- Holds the idle-end bearing of a turning frame in an arm. Datum: the front face of an insulating liner in the arm; + is into the arm.
- Liner: bore 154 mm. Six M10 screws on 180 mm, in insulating bushes that need 12.5 mm holes and have 25 mm flanges, clamp the housing from the front.
- Bearing: 70 x 125 x 31 mm, from +7 to +38, fixed on the shaft. It must slide at least 2 mm each way, as the frame grows with heat.
- Front seal 80 x 100 x 10 on the 80 mm shaft. The shaft's 150 mm flange turns at -17.
- Rear cap: 125 mm spigot, 16 mm long, three M6 on 139 mm.
- Grease enters at the cap. The old must leave ahead of the bearing through an M6 relief valve, reachable from outside.
- Load 6 kN radial. Dust, spatter. 120 a year.

Everything here is round and must share one axis, so I turn it from C45 bar, with bearing bore and spigot in one chucking.

The 125 mm bore runs from +4 to +57. That leaves the bearing 3 mm to slide toward the front shoulder, and 3 mm toward the cap's spigot, which ends at +41. The spigot is 153.85 mm outside, an easy fit in the liner, and its 14 mm wall has room for the M6 threads.

The flange is 210 mm across, enough to back the 25 mm bush flanges on the 180 circle. It is 13 mm thick, from -13 to 0, so it stands 4 mm clear of the turning shaft flange, and still 1 mm when heat has slid shaft and bearing the full 3 mm into the arm. The front seal sits in a pocket 100 mm across and 11 mm deep, behind which a 90 mm opening clears the shaft.

For the old grease, a 5 mm hole runs forward from the bearing's shoulder and meets another drilled in from the flange's rim. The valve screws in there, midway between two screws and outside the arm.

The part in CadQuery (millimetres):

```python
"""Tail housing. z runs into the arm, and the liner's front face, the brief's datum, lies on z = 37."""

import math
import cadquery as cq

MILLED_FIT = 0.15  # play of a spigot, off its diameter, where bore or spigot is circled with an end mill
LEAD = 0.5  # lead-in chamfer of bores
EDGE = 1  # chamfer of spigots and turned rims
SHIM_T = 3  # fitted shims and insulating plates
GREASE_WAY = 5

TAIL_BUSH_HOLE = 10 + 2.5
TAIL_BEARING_Z = 44
TAIL_FLOAT = 3
TAIL_BEARING = (70, 125, 31)  # spherical roller bearing 22214
FRONT_SEAL = (80, 100, 10)
TAIL_SEAT_Z = 40
TAIL_HOUSING_D, TAIL_HOUSING_Z, TAIL_HOUSING_END, TAIL_LIP_D = 210, 24, 94, 90
LINER_Z, LINER_BORE = TAIL_SEAT_Z - SHIM_T, 160 - 2 * SHIM_T
CAP_NIPPLE_ANGLE = 30
VALVE_THREAD, VALVE_ANGLE, VALVE_DEPTH, VALVE_WAY_R = 6, CAP_NIPPLE_ANGLE + 180, 8, 56
VALVE_Z = (TAIL_HOUSING_Z + LINER_Z) / 2
FRONT_SEAL_END = TAIL_HOUSING_Z + FRONT_SEAL[2] + 1
BEARING_END = TAIL_BEARING_Z - TAIL_FLOAT

flange_r = TAIL_HOUSING_D / 2
spigot_r = (LINER_BORE - MILLED_FIT) / 2
bearing_r = TAIL_BEARING[1] / 2
seal_r = FRONT_SEAL[1] / 2
lip_r = TAIL_LIP_D / 2

# (r, z) points
TAIL_HOUSING_SECTION = [
    (seal_r, TAIL_HOUSING_Z + LEAD),
    (seal_r + LEAD, TAIL_HOUSING_Z),
    (flange_r - EDGE, TAIL_HOUSING_Z),
    (flange_r, TAIL_HOUSING_Z + EDGE),
    (flange_r, LINER_Z - LEAD),
    (flange_r - LEAD, LINER_Z),
    (spigot_r, LINER_Z),
    (spigot_r, TAIL_HOUSING_END - EDGE),
    (spigot_r - EDGE, TAIL_HOUSING_END),
    (bearing_r + EDGE, TAIL_HOUSING_END),
    (bearing_r, TAIL_HOUSING_END - EDGE),
    (bearing_r, BEARING_END),
    (lip_r, BEARING_END),
    (lip_r, FRONT_SEAL_END),
    (seal_r, FRONT_SEAL_END),
]


def polar(r, angle):
    return (r * math.cos(math.radians(angle)), r * math.sin(math.radians(angle)))


housing = cq.Workplane("XZ").polyline(TAIL_HOUSING_SECTION).close().revolve(360, (0, 0), (0, 1))

# seat bolts, in their insulating bushes
housing = (
    housing.copyWorkplane(cq.Workplane("XY", origin=(0, 0, LINER_Z)))
    .polarArray(180 / 2, 0, 360, 6)
    .hole(TAIL_BUSH_HOLE, LINER_Z - TAIL_HOUSING_Z)
)

# M6 cap bolts: thread, then the tap drill's run-out
cap_face = cq.Workplane("XY", origin=(0, 0, TAIL_HOUSING_END))
housing = housing.copyWorkplane(cap_face).polarArray(139 / 2, 0, 360, 3).hole(6, 14)
housing = housing.copyWorkplane(cap_face).polarArray(139 / 2, 0, 360, 3).hole(5, 16)

# grease way down from the bearing
housing = (
    housing.copyWorkplane(cq.Workplane("XY", origin=(0, 0, BEARING_END)))
    .pushPoints([polar(VALVE_WAY_R, VALVE_ANGLE)])
    .hole(GREASE_WAY, BEARING_END - VALVE_Z)
)

# valve port in the rim
VALVE_PORT = cq.Workplane(
    cq.Plane(
        origin=(*polar(flange_r, VALVE_ANGLE), VALVE_Z),
        xDir=(0, 0, -1),
        normal=(*polar(1, VALVE_ANGLE), 0),
    )
)
housing = housing.copyWorkplane(VALVE_PORT).pushPoints([(0, 0)]).hole(GREASE_WAY, flange_r - (VALVE_WAY_R - 3))
housing = housing.copyWorkplane(VALVE_PORT).pushPoints([(0, 0)]).hole(VALVE_THREAD, VALVE_DEPTH)

result = housing
```
